Close the two ends of a robot's cargo box: 400 panels a year. The rest of the box is a polypropylene U, with a 3 mm bottom and 437 mm sides, 364 mm apart inside.

Measure up from the deck under the box, and out from the box's middle. The panel stands on the bottom's upper face at 3 mm, fits between the sides, and has its outer face 295 mm out; the sides stop at 293 mm. Its top is at 440 mm, level with the lid that drops in between the ends.

People lift the empty 4 kg box off by its ends. A grip plate of 106 x 90 mm with a 70 x 30 mm opening will back the hand hole from inside, centred at 336 mm.

Heavy goods are kept clear of the ends. Light ones, up to 10 kg, push on them when the robot brakes at 3.1 m/s². The box gets wet-wiped.

The panel must join a polypropylene U, so it is 3 mm polypropylene too and can be welded to it. It is cut flat, and three flaps are folded hot: one on the bottom and one up each side.

The flaps reach 30 mm inward. After the bend that leaves 24 mm of flat overlap for the welds, which is generous for the 31 N that 10 kg of goods exert in braking. They also stiffen the three edges that would otherwise bow. The top edge stays plain, so the lid can drop in.

Over the flaps the panel is 364 mm wide, to fill the space between the sides, and it runs from 3 to 440 mm.

The hand hole is a 70 x 30 mm slot crossed by a 44 x 60 mm one, both centred at 336 mm and inside the grip plate's outline. Six engraved 8 mm rings run down one edge.

CAD program (CadQuery, mm):

```python
"""Box end. Lies across the box and in height above the deck, with its three flaps up."""

import cadquery as cq

BOX_W = 370
BOX_H = 440
BOX_T, BOX_FLAP = 3, 30
GRIP_Z = 336
GRIP_SLOT = (70, 30)
GRIP_TAB = (44, 60)
SPOT_D, SPOT_Y, SPOT_PITCH, SPOTS, ENGRAVED = 8, 165, 65, 6, 0.3


def bent(plane, reach, t, r, half):
    """A flap bent up at reach: t is the sheet, r is the inside radius, half its length each way from the plane."""
    return (
        cq.Workplane(plane)
        .moveTo(reach - 3 * t, 0)
        .lineTo(reach - t - r, 0)
        .tangentArcPoint((reach, t + r), relative=False)
        .lineTo(reach, BOX_FLAP)
        .lineTo(reach - t, BOX_FLAP)
        .lineTo(reach - t, t + r)
        .tangentArcPoint((reach - t - r, t), relative=False)
        .lineTo(reach - 3 * t, t)
        .close()
        .extrude(half, both=True)
    )


def grip(size, r):
    """Cutter for a rounded opening at the grip."""
    return (
        cq.Workplane("XY", origin=(0, GRIP_Z, 0))
        .rect(*size)
        .extrude(BOX_T)
        .edges("|Z")
        .fillet(r)
    )


BOX_SPOTS = [(SPOT_Y, BOX_H / 2 + (k - (SPOTS - 1) / 2) * SPOT_PITCH) for k in range(SPOTS)]

y, t = BOX_W / 2 - BOX_T, BOX_T

side = bent(
    cq.Plane(origin=(0, (BOX_H + 2 * t) / 2, 0), xDir=(1, 0, 0), normal=(0, -1, 0)),
    y, t, t, BOX_H / 2 - 3 * t,
)
bottom = bent(
    cq.Plane(origin=(0, 0, 0), xDir=(0, -1, 0), normal=(-1, 0, 0)),
    -t, t, t, y - 3 * t,
)
spots = (
    cq.Workplane("XY")
    .pushPoints(BOX_SPOTS)
    .circle(SPOT_D / 2 + ENGRAVED / 2)
    .circle(SPOT_D / 2 - ENGRAVED / 2)
    .extrude(ENGRAVED)
)

result = (
    cq.Workplane("XY")
    .center(0, (BOX_H + 3 * t) / 2)
    .rect(2 * (y - 2 * t), BOX_H - 3 * t)
    .extrude(t)
    .cut(grip(GRIP_SLOT, 10))
    .cut(grip(GRIP_TAB, 8))
    .union(side)
    .union(side.mirror("YZ"))
    .union(bottom)
    .cut(spots)
)
```
